Four flow discs in a gas flow controller must be centred and clamped in a 10 mm bore, and the gas that leaves their inner edges must be led on. Each disc is 9.5 mm across and 1.8 mm thick, with a 6.5 mm bore and three lugs on a 6.15 mm circle; the top disc has an open channel in its upper face, centred on a radius of 4 mm. From the bore's floor, an M6 thread runs 8.5 mm down into a 5 mm passage. Sensor taps of 1.5 mm open into the passage 10.5 mm below the floor and into the bore's wall 7.5 mm above it, and neither may be blocked. A filter lies 15.5 mm above the floor. The gas is silane, 100 sccm, and the bore is also pumped to vacuum. Yearly need: 4,000.

One turned screw of 316L does the centring, clamping and ducting. Its 9.5 mm head covers the top disc's channel and still leaves 0.25 mm to the bore, so gas reaches the disc rims and the upper tap.

A plain 6 mm shank fits inside the lugs with 0.075 mm clearance per side. Between the lugs, a 0.25 mm ring gap collects the gas. A 1.5 mm cross hole sits 3.6 mm under the head, halfway down the 7.2 mm stack, and feeds a 2 mm bore that leaves through the tip.

The shank is relieved to 4.6 mm where it passes the floor, so it cannot jam in the thread's mouth. The M6 thread below is 6 mm long, and the tip ends 7.3 mm under the floor, short of the lower tap. The head is 3 mm high with a 1.5 mm screwdriver slot, which leaves 5.3 mm to the filter.

The model, in build123d:

```python
"""Stack screw. Centres and clamps the discs; the gas leaves them through its cross hole and bore.

z = 0 is the underside of the head, 7.2 above the bore's floor."""

from build123d import *

STACK_M = 6
DISC_D = 9.5
STACK_HEAD, STACK_PILOT, STACK_NECK_D, STACK_NECK, STACK_L, STACK_BORE = 3, 6.5, 4.6, 8.5, 14.5, 2
CROSS_D, CROSS_Z, SLOT_W, SLOT_DEEP = 1.5, -3.6, 1.5, 1.2
CUT = Mode.SUBTRACT


def rod(d, z0, z1, mode=Mode.ADD):
    with Locations((0, 0, (z0 + z1) / 2)):
        Cylinder(d / 2, abs(z1 - z0), mode=mode)


with BuildPart() as screw:
    rod(DISC_D, 0, STACK_HEAD)
    rod(STACK_M, 0, -STACK_PILOT)
    rod(STACK_NECK_D, -STACK_PILOT, -STACK_NECK)
    rod(STACK_M, -STACK_NECK, -STACK_L)
    chamfer(screw.edges().group_by(Axis.Z)[0], 0.7)
    rod(STACK_BORE, -STACK_L, CROSS_Z + 1, CUT)
    with Locations((0, 0, CROSS_Z)):
        Cylinder(CROSS_D / 2, DISC_D, rotation=(0, 90, 0), mode=CUT)
    with Locations((0, 0, STACK_HEAD)):
        Box(2 * DISC_D, SLOT_W, 2 * SLOT_DEEP, mode=CUT)

result = screw.part
```
